- Lower half of a small drive turret under a floor cleaner. It closes the turret and keeps the axle in.
- Datum: the swivel axis at floor level; Z up, axle along Y at Z 8.5, where the halves meet.
- Axle: 2 mm steel, 190 rpm. Floor loads go to the upper half; the gears push the axle down with about 4 N at stall.
- Wheels: 17 mm in diameter, 4.5 mm wide, centred at Y ±12.75.
- Gear on the axle: 8 mm in diameter, from Y -2.3 to -7.9. It must stay within 0.3 mm endways.
- The upper half is 35 mm across. It has 1.8 mm pegs, 2.4 long, at X ±15.2, and two spring hooks 6.4 wide and 1.2 thick, with outer faces at X ±8.5. Their barbs stand out 0.7 mm, with catch faces at Z 3.3.
- Keep 1 mm off the floor.
- Assembled without tools; moulds without slides.
- 200,000 a year.

The axle turns directly in this half, so acetal is the natural choice: it slides well on steel. It is moulded as a shallow tub with 1.4 mm walls, open at the axle's level, with its face at Z 1.5.

Two notches 18.6 mm wide clear the wheels by 0.8 mm fore and aft. Their inner walls do a second job: the wall at Y -8.0 stops the gear's back. A saddle across the middle, with its face at Y -2.1, stops its front. Together they leave 0.3 mm of play, and the gear cannot run too deep into mesh.

Each hook drops through a slot and catches under a ledge at Z 3.5, with 0.6 mm of overlap. The slot leaves 1.4 mm behind the hook, so it can bend out of the way. The slots are open to the face, so the mould forms the ledges without slides, and a thin blade can release the hooks. Two sockets of 2.0 mm take the pegs.

The model, in CadQuery:

```python
"""Turret bottom."""

from math import radians, tan
import cadquery as cq

PAD_BACKING = 0.6
PAD_HOOKS = 1.0
PAD_SINK = 0.4
CLOTH_T, CLOTH_SQUEEZE = 2, 0.2  # the cleaner's cloth: its free thickness below the hook pads that hold it under the base, and how far it is squeezed
RIDE = (CLOTH_T - CLOTH_SQUEEZE) + (PAD_BACKING + PAD_HOOKS - PAD_SINK)  # floor to the base's underside
DRAFT = 0.6
PLAY = 0.2  # running play of moulded pieces
CARRIER_D = 35
THIN = 1.4  # wall of the turret and the gearbox
WHEEL_D = 17
AXLE_Z = WHEEL_D / 2
CARRIER_Z, NOTCH_W, NOTCH_Y = RIDE - 1.5, 18.6, 9.4
HOOK_X = 8.5
HOOK_W = 6.4
HOOK_BARB = 0.7
HOOK_Z = CARRIER_Z + 1.8
HOOK_SLOT_X = 5.9
LEDGE_Z, LEDGE_T = HOOK_Z + PLAY, 1.3
PEG_X = 15.2
PEG_D = 1.8
SHAFT_D = 2
RUN_D = SHAFT_D + PLAY
MITRE_FRONT = 2.3


def lean(height, draft=DRAFT):
    return height * tan(radians(draft))


def block(x, y, width, length, z0, z1, draft=DRAFT):
    """A block about x, y that has its sizes at z0 and narrows toward z1."""
    return cq.Workplane("XY", origin=(x, y, z0)).rect(width, length).extrude(z1 - z0, taper=draft)


def post(x, y, d, z0, z1, draft=DRAFT):
    """A round post that has its diameter at z0 and narrows toward z1."""
    ends = [(d / 2, z0), (d / 2 - lean(abs(z1 - z0), draft), z1)]
    return (
        cq.Workplane("XZ", origin=(x, y, 0))
        .polyline([(0, z0), *ends, (0, z1)])
        .close()
        .revolve(360, (0, 0), (0, 1))
    )


def lead_in(x, y, d, z, way):
    """A chamfer at the mouth of a hole that runs up (1) or down (-1) from z."""
    return post(x, y, d + 0.6, z, z + way * 0.4, draft=45)


def carrier(inset, z):
    """The carrier's outline, a disc with two notches for the wheels, from the axle's level to z."""
    body = post(0, 0, CARRIER_D - 2 * inset, AXLE_Z, z)
    grown = 2 * lean(abs(z - AXLE_Z))
    for side in (1, -1):
        body = body.cut(
            block(0, side * (NOTCH_Y + 10), NOTCH_W + 2 * inset + grown, 20 + 2 * inset + grown, z, AXLE_Z)
        )
    return body


def axle_seats():
    return cq.Workplane("XZ", origin=(0, 0, AXLE_Z)).circle(RUN_D / 2).extrude(NOTCH_Y + 1, both=True)


floor = CARRIER_Z + THIN
bottom = carrier(0, CARRIER_Z).cut(carrier(THIN, floor))
# saddle that keeps the axle's gear out of too deep a mesh
bottom = bottom.union(block(0, PLAY + THIN / 2 - MITRE_FRONT, 5, THIN, floor, AXLE_Z))
for side in (1, -1):
    bottom = (
        bottom.union(block(side * (PEG_X - 0.2), 0, 4, 4.2, floor, AXLE_Z))
        .cut(post(side * PEG_X, 0, PEG_D + PLAY, AXLE_Z, floor + 0.5, draft=0))
        .cut(lead_in(side * PEG_X, 0, PEG_D, AXLE_Z, -1))
    )
    # slot with the sunk ledge on which a hook catches
    ledge = HOOK_X + HOOK_BARB + 0.4
    ledge_x = side * (HOOK_SLOT_X + ledge) / 2
    slot_x = side * (HOOK_SLOT_X + HOOK_X + 0.1) / 2
    bottom = (
        bottom.union(block(ledge_x, 0, ledge - HOOK_SLOT_X + 2.4, HOOK_W + 3, floor, LEDGE_Z + LEDGE_T, draft=0))
        .cut(block(ledge_x, 0, ledge - HOOK_SLOT_X, HOOK_W + 0.6, CARRIER_Z, LEDGE_Z, draft=0))
        .cut(block(slot_x, 0, HOOK_X + 0.1 - HOOK_SLOT_X, HOOK_W + 0.6, CARRIER_Z, AXLE_Z, draft=0.5))
    )

result = bottom.cut(axle_seats())
```
